The tailgate of a tipping bed is a shallow tray folded from 1.5 mm sheet with 1.5 mm inside bend radii, and it needs upright stiffeners, three to a gate and 600 a year. With the inside of its face and the top of its bottom flange as datum, the top flange's underside is 276 mm up and ends in a turned-down lip whose inside is 27 mm back, while the bottom flange has no lip; the outer two stand directly above 5 mm hinge plates. If the bed is tipped with the gate shut, 300 kg of fruit at 46 degrees presses on it with up to 2.1 kN, outdoors and with bare hands nearby.

If three ribs share 2.1 kN, each takes 700 N spread over 276 mm. That bends it by 700 x 0.276 / 8 = 24 N m. A plate 27 mm deep and 3 mm thick carries this at 66 MPa without help from the sheet, so S235 is enough.

It fills the tray from flange to flange and from the face to the lip, so it can be welded to all of them and also keeps the tray's section square. I leave it without holes, because at 27 mm depth they would save little.

Three corners have a 2 mm radius to clear the sheet's bends. The fourth, at the bottom flange's free edge, meets no bend and stays square. The long rear edge is open to hands, so the laser-cut plate is tumbled before it is welded in.

CAD program (CadQuery, mm):

```python
"""Tailgate rib, drawn where it stands on the vehicle, y to the rear and z up: the inside of the gate's face lies at y = 616.5, the top of its bottom flange at z = 603.5."""

import cadquery as cq

BED_Y = 77
POST_Y = 553
POST = 30
FLOOR_Z, RIM_Z, BED_T = 598, 882, 1.5
SHEET_T = 3
GATE_LOW = FLOOR_Z + 4
TAIL_TOP = RIM_Z - 1

front, rear = BED_Y + POST_Y - POST / 2 + BED_T, BED_Y + POST_Y + POST / 2 - BED_T
low, top = GATE_LOW + BED_T, TAIL_TOP - BED_T

result = (
    cq.Workplane("YZ", origin=(0, front, low))
    .rect(rear - front, top - low, centered=False)
    .extrude(SHEET_T)
    .edges("|X and (<Y or >Z)")
    .fillet(2)
)
```
